On the short cross shafts of a robot's wrist, gears and pulleys sit at a fixed distance from the ball bearing beside them. This part keeps that distance.

- Shaft: 12 mm, ground.
- Bearing: 12 × 28 × 8 mm. The part may touch only its inner ring, which is about 17 mm across at the face.
- Distance from the inner ring's face to the gear or pulley: 9 mm.
- It turns with the shaft, in oil, in grease or dry.
- One gear is drawn on by an M4 screw, which presses the part against the bearing with up to about 5 kN.
- Each wrist uses five, all alike: 500 a year.

What matters here is the length and the squareness of the faces, since they set the gear's position. A plain ring turned from 42CrMo4 bar gives both.

It is 9 mm long with a 12.2 mm bore, which slides over the ground shaft without marking it. The outside is 16 mm, so it stays within the inner ring's face of about 17 mm and never rubs on the seal or the outer ring.

The hardest load comes at assembly. After the 0.3 mm chamfers on the outer edges, each face has about 69 mm², and the neighbours' own chamfers and keyway leave about 50 mm² of contact. The 5 kN of the draw screw then gives roughly 100 MPa, far below what this steel bears. The two ends are the same, so it fits either way round and on either side of a bearing.

The model, in FreeCAD:

```python
"""Gear spacer."""

import FreeCAD as App
import Part
from FreeCAD import Vector

CROSS_SHAFT_D = 12
SPACER_D = 16
SPACER_LENGTH = 9


def sleeve(outer, bore, start, end, edge=0):
    """A disc or tube, with its outer edges broken."""
    body = Part.makeCylinder(outer / 2, end - start, Vector(0, 0, start))
    if edge:
        rims = [e for e in body.Edges if isinstance(e.Curve, Part.Circle)]
        body = body.makeChamfer(edge, rims)
    if bore:
        body = body.cut(Part.makeCylinder(bore / 2, end - start + 2, Vector(0, 0, start - 1)))
    return body


result = sleeve(SPACER_D, CROSS_SHAFT_D + 0.2, 0, SPACER_LENGTH, 0.3)
Part.show(result)
```
